We need the piece that joins a wheel's gearmotor to its bearing block in a home robot. Take the wheel axis as datum. The gearmotor is 42 mm in diameter and weighs 0.7 kg. Its face has a centring boss 25 mm across and 2.5 mm high, and four M4 threads on a 32 mm circle. The block's face is 54 mm wide and ends 27 mm above the axis. It has four M4 threads at the corners of a 40 mm square, and a recess 42 mm across and 20 mm deep around the axis.

The motor's 8 mm shaft plugs into the wheel axle, which runs in the block's own bearings, so the motor must be able to settle on the axle's line before it is tightened. Peak torque is 5 N m in either direction. The robot works in dry rooms. Ten a year.

The piece only has to hold torque and a light motor, so a flat plate will do. I laser cut it from 4 mm aluminium, 54 mm square to match the block.

The 25.2 mm centre hole takes the boss, and 4 mm of plate swallows its 2.5 mm height. The motor screws sit on the axes and the block screws on the diagonals, so they keep 20 mm apart. The motor screws' heads reach 19.5 mm from the centre and disappear in the block's 21 mm radius recess. The block screws go in from the motor side, where their heads clear the gearhead by almost 4 mm.

All eight holes are 4.5 mm for M4. The motor screws are tightened first, since the block then hides their heads. The play round the four block screws, 0.25 mm each way, lets the shaft find the axle before those are tightened. At 5 N m each motor screw takes 5,000 / (4 x 16) = 78 N, about 5 MPa on the hole's wall.

CAD program (FreeCAD, mm):

```python
"""Motor plate."""

import FreeCAD as App
import Part
from FreeCAD import Vector
import math

CLEAR = {2: 2.4, 3: 3.4, 4: 4.5, 5: 5.5, 8: 9}  # clearance holes, by thread size
BLOCK_W = 54
MOTOR_PLATE_T = 4
MOTOR_PLATE_PITCH = 40
MOTOR_BOSS = 25
MOTOR_PCD = 32

plate = Part.makeBox(BLOCK_W, BLOCK_W, MOTOR_PLATE_T, Vector(-BLOCK_W / 2, -BLOCK_W / 2, 0))
corners = [e for e in plate.Edges if abs(e.CenterOfMass.z - MOTOR_PLATE_T / 2) < 1e-6]
plate = plate.makeFillet(4, corners)

holes = [Part.makeCylinder(MOTOR_BOSS / 2 + 0.1, MOTOR_PLATE_T)]
for i in range(4):
    a = math.radians(90 * i)
    pos = Vector(MOTOR_PCD / 2 * math.cos(a), MOTOR_PCD / 2 * math.sin(a), 0)
    holes.append(Part.makeCylinder(CLEAR[4] / 2, MOTOR_PLATE_T, pos))
for x in (-MOTOR_PLATE_PITCH / 2, MOTOR_PLATE_PITCH / 2):
    for y in (-MOTOR_PLATE_PITCH / 2, MOTOR_PLATE_PITCH / 2):
        holes.append(Part.makeCylinder(CLEAR[4] / 2, MOTOR_PLATE_T, Vector(x, y, 0)))

result = plate.cut(holes)
Part.show(result)
```
